Needed: 4,000 a year of the straight part that forms the fixed handle of a hand-pumped crimping tool and shelters its oil bladder. Its front end sits in a steel socket, 25.2 mm in bore and 11 mm deep, against a lip with a 22 mm hole; counted from that lip, the bladder, 20.5 mm across, and its plug lie inside for the first 195 mm, and a soft grip, 24 mm in bore and 102 mm deep with a closed end 3 mm thick, goes over the rear so that the hand pulls sideways with up to 430 N about 222 mm back.

Stock steel tube, 25 mm outside with a 1.5 mm wall, does the whole job once it is sawn to length. The bore of 22 mm matches the lip and leaves 0.75 mm round the bladder; a 2 mm wall would leave only 0.25 mm.

Bending is greatest where the tube leaves its socket: 430 N × 211 mm = 91 Nm, on a section modulus of 614 mm³, gives 148 MPa. S355 carries that with room for the weld, which is weaker in fatigue than the tube itself.

The length is 272 mm, which puts the middle of the grip under the hand. The rear edge has a 0.5 mm chamfer, so the grip starts easily over a tube 1 mm larger than its bore. A 30 mm length under the grip is knurled to hold it, and the tube is powder coated after welding.

CAD program (CadQuery, mm):

```python
"""Handle tube."""

import cadquery as cq

CUP_DEPTH = 25
TUBE_D, TUBE_WALL, HANDLE_END = 25, 1.5, -302
GRIP_END = 3
TUBE_X = -CUP_DEPTH - 2
TUBE_L = TUBE_X - HANDLE_END - GRIP_END


def make_tube(outer, inner, length):
    return cq.Workplane("XY").circle(outer / 2).circle(inner / 2).extrude(length)


tube = make_tube(TUBE_D, TUBE_D - 2 * TUBE_WALL, TUBE_L)  # knurled under the grip
tube = tube.faces(">Z").edges(cq.selectors.RadiusNthSelector(-1)).chamfer(0.5)

result = tube
```
